- Holds the two M8 studs that carry a belt guard beside a small engine.
- Datum: the lower stud's axis along the machine, and the top of the engine bed for height.
- Lower stud at 0, 21 mm up; upper stud at 16.3 mm, 66.1 mm up. Both point outward.
- Across the machine, the engine's shaft boss ends 15 mm inside the bed's edge. Collars on the studs start at that edge.
- The post stands on the 6 mm steel bed and stays there for good.
- Someone may push the guard sideways with 250 N. Its top edge is 170 mm above the bed.
- Engine vibration, oil and rain.
- One for each machine, 120 machines a year.

There are 15 mm between the engine's boss and the collars, and the studs need real thread. A single 12 mm plate of S235 fills that space, leaves 3 mm to the boss, and gives each M8 stud 12 mm of thread without a welded nut. It is cut by laser, tapped, and welded to the bed on edge.

The post's outer face is flush with the bed's edge, which leaves no ledge for a fillet there, and a push toward the engine would bend a fillet on the inside alone open at its root. So a 5 mm bevel is ground along the foot's outer edge. Fill it flush, and lay a fillet with a 4 mm throat along the inside.

The outline leans with the two studs. The foot is 50 mm long, and the sides close to 24 mm at the top, 79 mm above the bed. There, 12 mm radii at both corners leave a 3 mm flat over the upper hole.

A 250 N push at the guard's top edge bends the foot with 250 × 170 = 42,500 N mm. The section modulus is 50 × 12² / 6 = 1,200 mm³, so the stress is 35 MPa. The two welds, 10 mm apart and with 4 mm throats, see 42,500 / (10 × 50 × 4) = 21 MPa. The inside fillet alone would have to bend across its own throat, at 42,500 / (50 × 4² / 6) = 319 MPa, which is more than S235 yields at.

The bed is the weak spot. It takes the same moment, and 50 mm of its 6 mm plate has only 50 × 6² / 6 = 300 mm³, which makes 142 MPa if the plate beside the foot doesn't help. That is under the 235 MPa at which S235 yields, so the push is held. But the ample room for vibration is in the post, not in the bed: look for cracks there, along the inner weld.

The part in CadQuery (millimetres):

```python
"""Guard post, drawn where it stands on the machine: x runs to the rear, y outward and z up.

The lower stud is at x = 578, z = 272; the bed's top is at z = 251 and its edge at y = 110.
"""

import math
import cadquery as cq

CASE_TOP = 245
BED_T = 6
ENGINE_X, ENGINE_Z = 630, CASE_TOP + BED_T + 106
INPUT_X = 575
INPUT_Z = 205
BELT_SLOPE = math.atan2(ENGINE_Z - INPUT_Z, ENGINE_X - INPUT_X)
GUARD_STUD_Y = 98
GUARD_BOLTS = [(64, 20), (112, 20)]


def on_belt(along, across=0):
    """across: toward the tight run."""
    c, s = math.cos(BELT_SLOPE), math.sin(BELT_SLOPE)
    return (INPUT_X + along * c - across * s, INPUT_Z + along * s + across * c)


GUARD_POSTS = [on_belt(*spot) for spot in GUARD_BOLTS]

foot = CASE_TOP + BED_T
post = (
    cq.Workplane("XZ", origin=(0, GUARD_STUD_Y, 0))
    .polyline([(556, foot), (606, foot), (608, 330), (584, 330)])
    .close()
    .extrude(-(110 - GUARD_STUD_Y))
    .faces(">Z")
    .edges("|Y")
    .fillet(12)
    .pushPoints(GUARD_POSTS)
    .hole(8)
)

# bevel for the outer weld, flush with the bed's edge
bevel = (
    cq.Workplane("YZ", origin=(550, 0, 0))
    .polyline([(105, foot), (110, foot), (110, foot + 5)])
    .close()
    .extrude(612 - 550)
)

result = post.cut(bevel)
```
